Job: carry the data connectors on the side of a track-scanning trolley and close the window behind them against dripping water.

The window is 104 mm long and 42 mm high, in a flat 3 mm wall. Its centre is the datum. Two M5 nuts are already fixed in the wall, 75 mm to the left and right of it. The wall reaches 29 mm below the centre and 92 mm above. Its lower edge is welded to the floor, whose edge lies flush with the wall's outer face.

Four M8 × 1 panel sockets go in now: three for timing pulses and one for data. The customer wants places for four more later. Each socket has an 11 mm hexagon outside, an 11 mm sealing washer under it and a nut 13 mm across flats behind. The spare places take rubber plugs for an 8 mm hole in 2 mm sheet, with 12 mm heads. Crews plug in with gloves on. There is no load beyond a tug on a lead. We build 30 a year.

A flat plate is enough, so it is laser-cut from 2 mm 5052-H32, the thickness that the rubber plugs grip, and powder coated.

At 166 × 56 mm it overlaps the window by 31 mm at each end and 7 mm above and below. That gives a continuous land for sealant and still keeps 1 mm inside the wall's lower edge. A weld bead about 6 mm wide on that edge would reach some 2 mm under the plate, so it must be ground flush along the plate's length before the plate goes on. The two 5.5 mm screw holes sit over the fixed nuts, 150 mm apart.

Eight 8.2 mm holes lie in two rows, 22 mm apart, with 26 mm between neighbours in a row. The sockets take the upper row and the plugs the lower, so a gloved hand meets one row of leads. The outermost nuts are about 15 mm across corners and reach 46.5 mm from the centre, inside the window's 52. The sockets can therefore be fitted on the bench and the plate put on complete.

The model, in build123d:

```python
"""Socket plate."""

from build123d import *

CLEAR = {3: 3.4, 4: 4.5, 5: 5.5, 6: 6.6, 8: 9.0}
PORT_PLATE = (166, 56, 2)
PORT_SCREW_PITCH = 150
PORT_SOCKETS = [(26 * (k - 1.5), 11) for k in range(4)]
PORT_BLANKS = [(x, -z) for x, z in PORT_SOCKETS]
DOWN = (Align.CENTER, Align.CENTER, Align.MAX)
CUT = Mode.SUBTRACT


def holes(plane, spots, d, depth):
    """Plain holes that go down into a plane."""
    with Locations(plane), Locations(*spots):
        Cylinder(d / 2, depth, align=DOWN, mode=CUT)


def level(z):
    return Plane.XY.offset(z)


def slab(width, height, z=0, radius=0, at=(0, 0)):
    """A rectangle with round corners at a height."""
    with BuildSketch(level(z)) as flat, Locations(at):
        RectangleRounded(width, height, radius) if radius else Rectangle(width, height)
    return flat.sketch


length, height, thick = PORT_PLATE
with BuildPart() as plate:
    extrude(slab(length, height, radius=10), thick)
    holes(level(thick), PORT_SOCKETS + PORT_BLANKS, 8.2, thick)  # upper row for the M8 sockets, lower row for the rubber plugs
    holes(level(thick), [(s * PORT_SCREW_PITCH / 2, 0) for s in (-1, 1)], CLEAR[5], thick)

result = plate.part
```
